Two circuit boards of a robot sit 12 mm apart, face to face, on screwed posts. A pair of sockets on the lower board must carry all signals and 5 V between them, and part by hand when the upper board is lifted off. Each socket takes 28 pins in two rows of 14 at 2.54 mm pitch, and solders into 1.0 mm holes in a 1.6 mm board. The mating pins are 0.64 mm square. They hang from a strip 2.5 mm thick under the upper board, and their tips reach 8.5 mm below that board. With two in each robot, 600 are needed a year.

The posts set the distance between the boards, so the socket must never touch the strip above it. Of the 12 mm, the strip takes 2.5 mm. A body 8.5 mm high leaves 1 mm free, and the posts carry all the clamping force.

The pins' tips then enter the socket by 5 mm. The contact holes are 6.5 mm deep, so the tips stop 1.5 mm short of the floor, and still 0.5 mm short if a board bows by the whole free 1 mm. Each hole is 0.9 mm square in its top 1 mm, which guides a 0.64 mm pin but leaves 0.13 mm free on every side.

A bare hole would therefore carry no current, and a tail that ended at the body's underside would lie 2 mm below the hole's floor. So each hole has a sprung contact of hard phosphor bronze, in one piece with its tail. Its two leaves stand 0.4 mm apart at rest, 3 mm below the socket's top. The pin spreads each by 0.12 mm and passes on by 2 mm. A leaf 0.2 mm thick, 0.64 mm wide and 3.5 mm long then presses with 0.4 N, at a stress of about 320 N/mm², which the bronze bears. With a friction of 0.3, the 56 pins of both sockets part at about 13 N, which a hand manages.

The contacts are pressed in from below, into chambers 1.8 mm long that leave the leaves room to spread. A stock 2 × 14 female header, 8.5 mm high, has such contacts, and for 600 a year it should be bought, not tooled. Its leaves may differ in shape, but must grip a 0.64 mm pin within the same top 5 mm.

The body is moulded in PBT, which withstands soldering. It measures 35.6 × 5.1 mm, exactly the pin field plus half a pitch all round. The tails are 0.64 mm square and 3 mm long, and stand 1.4 mm out below the board.

The part in build123d (millimetres):

```python
"""Stack socket."""

from build123d import *

UP = (Align.CENTER, Align.CENTER, Align.MIN)
DOWN = (Align.CENTER, Align.CENTER, Align.MAX)


def grid(columns, rows, dx, dy):
    return [((i - (columns - 1) / 2) * dx, (k - (rows - 1) / 2) * dy) for i in range(columns) for k in range(rows)]


PITCH = 2.54  # pin headers
PIN = 0.64
PIN_TAIL = 3.0
STACK_ROWS = 14
SOCKET_H = 8.5
PIN_UP = 6
HOLE = 0.9
FLOOR = SOCKET_H - PIN_UP - 0.5  # top of the contact's base
CHAMBER, CHAMBER_H = 1.8, 7.5  # open below for the contact, with room for its leaves to spread
LEAF_T, LEAF_GAP, GRIP_Z = 0.2, 0.4, 5.5  # the gap is at rest; a pin spreads it to 0.64
STACK_PINS = grid(2, STACK_ROWS, PITCH, PITCH)


def strip_size(pins):
    return [max(p[k] for p in pins) - min(p[k] for p in pins) + PITCH for k in (0, 1)]


pins = STACK_PINS

# Half the contact's outline, as (y, z): tail, base held 0.5 off the board, leaf
side = [(PIN / 2, -PIN_TAIL), (PIN / 2, 0.5), (CHAMBER / 2, 0.5), (CHAMBER / 2, FLOOR),
        (HOLE / 2 + LEAF_T, FLOOR), (LEAF_GAP / 2 + LEAF_T, GRIP_Z), (HOLE / 2 + LEAF_T, GRIP_Z + 1),
        (HOLE / 2, GRIP_Z + 1), (LEAF_GAP / 2, GRIP_Z), (HOLE / 2, FLOOR)]

with BuildPart() as contact:
    with BuildSketch(Plane.YZ):
        Polygon(*side, *[(-y, z) for y, z in reversed(side)], align=None)
    extrude(amount=PIN / 2, both=True)

with BuildPart() as socket:
    Box(*strip_size(pins), SOCKET_H, align=UP)
    with Locations((0, 0, SOCKET_H)), Locations(*pins):
        Box(HOLE, HOLE, PIN_UP + 0.5, align=DOWN, mode=Mode.SUBTRACT)
    with Locations(*pins):
        Box(HOLE, CHAMBER, CHAMBER_H, align=UP, mode=Mode.SUBTRACT)
    with Locations(*pins):
        add(contact.part)

result = socket.part
```
